- Job: close the tail of a drone's pod and carry the plate on which the pusher motor hangs.
- Datum: motor axis and the plate's front face.
- Pod: two 1 mm half shells, nearly round, about 102 mm across outside. They end 4 mm ahead of the datum face, on a plane tilted 1.2° to it, and widen forward from there, to about 118 mm within 14 mm.
- Plate: 90 mm across, four M3 screws on an 80 mm circle, at 45° to the vertical.
- Motor: 60 mm across. Its outside spins from 12 to 90 mm ahead of the face, and cooling air must flow round it.
- Three 3.5 mm leads and one of 2 mm come from ahead, pass under the spinning part and turn up into the motor close to the face.
- Load: in a 20 g landing the 0.79 kg motor pulls down with 155 N, 45 mm ahead of the face.
- Damp air; 150 a year.

The ring has to match a free-form shell section, correct a 1.2° tilt and hold a closed lead channel. Sintered PA12 makes all that in one piece without tools.

A 102 mm flange, about 4 mm thick on the axis, covers the shells' ends. A spigot follows their inside for 14 mm and gives the glue its area. It widens with them to about 114 mm and can't pass their 100 mm mouth, so the ring is laid in the lower shell before the upper one closes. The 70 mm bore leaves 5 mm of air round the motor, except at the duct.

The leads run in a duct of 22 x 5.4 mm inside, with 1.5 mm walls. It spans 12 to 103 mm ahead of the face, so it covers the whole spinning length, and its top clears the motor by 1.8 mm. At the rear it opens upwards for the leads' turn.

Four 4 mm holes take threaded inserts. The landing moment is 155 N × 45 mm = 7 N m; over 57 mm between the screw rows, two screws pull with 62 N each.

The part in FreeCAD (millimetres):

```python
"""Tail ring. Closes the pod's tail and carries the pusher's face plate; its duct keeps the leads off the bell.

x runs forward and z up. The motor's axis lies at y = 0, z = 127.5, and the plate's front face at x = -555.
"""

import math
import FreeCAD as App
import Part
from FreeCAD import Vector

POD_WALL = 1
BOND = 0.15  # glue line between a skin and what it is bonded to
POD_TAIL, CREASE_Z, CREASE_PITCH = -551, 116, 1.2
POD = [(-564, 44, 172, 84, 2, 2, 0, 0.03), (-500, 78, 198, 52, 2.2, 2.5, 3, 0.06), (-440, 101, 216, 31, 2.6, 3.2, 6, 0.09), (-380, 115, 233, 17, 3, 4, 7, 0.1),
       (-320, 124, 250, 9, 3.2, 4.5, 8, 0.1), (-200, 132, 262, 6, 3.2, 4.5, 8, 0.1), (0, 137, 260, 6, 3.2, 4.5, 8, 0.1), (120, 140, 259, 6, 3, 4.5, 8, 0.1),
       (250, 143, 266, 6, 2.7, 4.5, 8, 0.1), (350, 143, 265, 8, 2.5, 4.4, 8, 0.1), (450, 138, 252, 17, 2.4, 4, 8, 0.1), (550, 121, 223, 31, 2.3, 3.5, 8, 0.12),
       (620, 95, 186, 45, 2.2, 3, 6, 0.15), (675, 58, 146, 62, 2.1, 2.5, 3, 0.18), (703, 28, 120, 83, 2, 2, 1, 0.18), (714, 6, 106, 96, 2, 2, 0, 0.1)]
PUSHER_Z = 127.5
PUSHER_D = 60
FACE_CIRCLE = 80
RING_T = 4
DUCT, DUCT_DROP, DUCT_WALL, DUCT_RUN = (22, 5.4), 36, 1.5, (-543, -452)  # leads the pusher's phases past its bell


def sin(a):
    return math.sin(math.radians(a))


def cos(a):
    return math.cos(math.radians(a))


def tan(a):
    return math.tan(math.radians(a))


def bore(d, place, low, high):
    """A cylinder along the z of a place."""
    return Part.makeCylinder(d / 2, high - low, Vector(0, 0, low)).transformed(place.toMatrix())


def on_circle(d, count=4, first=45):
    return [(d / 2 * cos(first + k * 360 / count), d / 2 * sin(first + k * 360 / count)) for k in range(count)]


def crease(x):
    return CREASE_Z - x * tan(CREASE_PITCH)


def running(steps):
    """The running total of the steps, from 0."""
    run = [0.0]
    for step in steps:
        run.append(run[-1] + step)
    return run


def count_to(values, limit):
    """How many of the rising values lie at or below the limit."""
    return sum(1 for v in values if v <= limit)


def half_rows(side):
    """Rows of x, half width, height, fullness, ridge and lean, for the half above (1) or below (-1) the parting."""
    return [(x, half, abs((top if side > 0 else bottom) - crease(x)), up if side > 0 else low, ridge, lean * (1 if side > 0 else 2))
            for x, half, top, bottom, up, low, ridge, lean in POD]


def faired(side, wall=0):
    """The rows at 800 steps along curves that never overshoot them, moved in by the wall."""
    rows = half_rows(side)
    steps = [math.hypot(b[0] - a[0], 3 * max(abs(b[1] - a[1]), abs(b[2] - a[2]))) for a, b in zip(rows, rows[1:])]
    rates = [[(v - u) / h for u, v in zip(a, b)] for a, b, h in zip(rows, rows[1:], steps)]
    slopes = [rates[0], *([2 * p * q / (p + q) if p * q > 0 else 0 for p, q in zip(a, b)] for a, b in zip(rates, rates[1:])), rates[-1]]
    run, fine = running(steps), []
    for i in range(801):
        k = min(count_to(run, run[-1] * i / 800), len(steps)) - 1
        t, h = (run[-1] * i / 800 - run[k]) / steps[k], steps[k]
        fine.append([(1 + 2 * t) * (1 - t) ** 2 * a + t * (1 - t) ** 2 * h * p + t * t * (3 - 2 * t) * b + t * t * (t - 1) * h * q
                     for a, b, p, q in zip(rows[k], rows[k + 1], slopes[k], slopes[k + 1])])
    moved = []
    for i, row in enumerate(fine):
        a, b = fine[max(i - 1, 0)], fine[min(i + 1, 800)]
        wide, high = ((b[j] - a[j]) / (b[0] - a[0]) for j in (1, 2))
        mean = (wide + high) / 2
        shift = wall * mean / math.hypot(1, mean)
        moved.append((row[0] + shift, row[1] + wide * shift - wall * math.hypot(1, wide), row[2] + high * shift - wall * math.hypot(1, high), *row[3:]))
    return moved


def row_at(side, x, wall=0):
    rows = faired(side, wall)
    k = min(max(count_to([r[0] for r in rows], x), 1), len(rows) - 1)
    return tuple(a + (b - a) * (x - rows[k - 1][0]) / (rows[k][0] - rows[k - 1][0]) for a, b in zip(rows[k - 1], rows[k]))


def flank(row, rise):
    """Half the width of a section, so far from its parting."""
    _, half, high, n, ridge, lean = row
    return (half - ridge - lean * rise + ridge * math.exp(-rise / 12)) * max(1 - (rise / high) ** n, 0) ** (1 / n)


def arch(row, side, mid):
    """One half of a section, from +y over the crown to -y."""
    fine = [Vector(flank(row, h), h, 0) for h in (row[2] * sin(0.3 * k) ** (2 / row[3]) for k in range(301))]
    run = running([(b - a).Length for a, b in zip(fine, fine[1:])])
    shares, points = (0.0, 0.03, 0.07, 0.12, 0.19, 0.28, 0.38, 0.48, 0.58, 0.68, 0.78, 0.89), []
    for share in shares:
        k = count_to(run, share * run[-1])
        points.append(fine[k - 1] + (fine[k] - fine[k - 1]) * ((share * run[-1] - run[k - 1]) / (run[k] - run[k - 1])))
    points = [(p.x, p.y) for p in points] + [(0, row[2])] + [(-p.x, p.y) for p in points[::-1]]
    curve = Part.BSplineCurve()
    curve.interpolate(Points=[Vector(row[0], y, mid + side * h) for y, h in points],
                      Parameters=[*shares, 1.0, *(2.0 - s for s in shares[::-1])])
    return curve.toShape()


def room_section(x, wall):
    """The whole section inside both half shells, less the glue line and the ridge's tip."""
    rows = [row_at(side, x, wall + BOND) for side in (1, -1)]
    half, ridge = min(r[1] - r[4] for r in rows), max(min(r[4] for r in rows) - 0.8, 0)
    return Part.Wire([arch((x, half + ridge, r[2], r[3], ridge, r[5]), side, crease(x)) for r, side in zip(rows, (1, -1))])


def lengthwise(size, middle, x0, x1, radius=0):
    """A bar along x, with its long edges rounded."""
    bar = Part.makeBox(x1 - x0, size[0], size[1], Vector(x0, middle[0] - size[0] / 2, middle[1] - size[1] / 2))
    if radius:
        bar = bar.makeFillet(radius, [e for e in bar.Edges if abs(e.Vertexes[0].X - e.Vertexes[1].X) > 1])
    return bar


PUSHER = App.Placement(Vector(POD_TAIL - RING_T, 0, PUSHER_Z), App.Rotation(Vector(0, 1, 0), -90))  # z aft from the motor's mounting face
POD_END = App.Placement(Vector(POD_TAIL, 0, PUSHER_Z), App.Rotation(Vector(0, 1, 0), 90 + CREASE_PITCH))  # the shells end square to their parting

ring = bore(2 * 51, PUSHER, -2 * RING_T, 0)
ring = ring.cut(Part.makeBox(200, 200, 20, Vector(-100, -100, -BOND)).transformed(POD_END.toMatrix()))
plug = Part.makeLoft([room_section(x, POD_WALL + 0.05) for x in (POD_TAIL - 2, POD_TAIL + 14)], True, True)
ring = ring.fuse(plug).removeSplitter()
ring = ring.cut(bore(PUSHER_D + 10, PUSHER, -30, 1))
ring = ring.fuse(lengthwise([size + 2 * DUCT_WALL for size in DUCT], (0, PUSHER_Z - DUCT_DROP), *DUCT_RUN, 3)).removeSplitter()
ring = ring.cut(lengthwise(DUCT, (0, PUSHER_Z - DUCT_DROP), POD_TAIL - 2.5, DUCT_RUN[1], 1.5))
ring = ring.cut(lengthwise((DUCT[0], 8), (0, PUSHER_Z - DUCT_DROP + 4), POD_TAIL - 2.5, DUCT_RUN[0]))
for x, y in on_circle(FACE_CIRCLE):
    ring = ring.cut(bore(4, PUSHER * App.Placement(Vector(x, y, 0), App.Rotation()), -8, 1))

result = ring.removeSplitter()
Part.show(result)
```
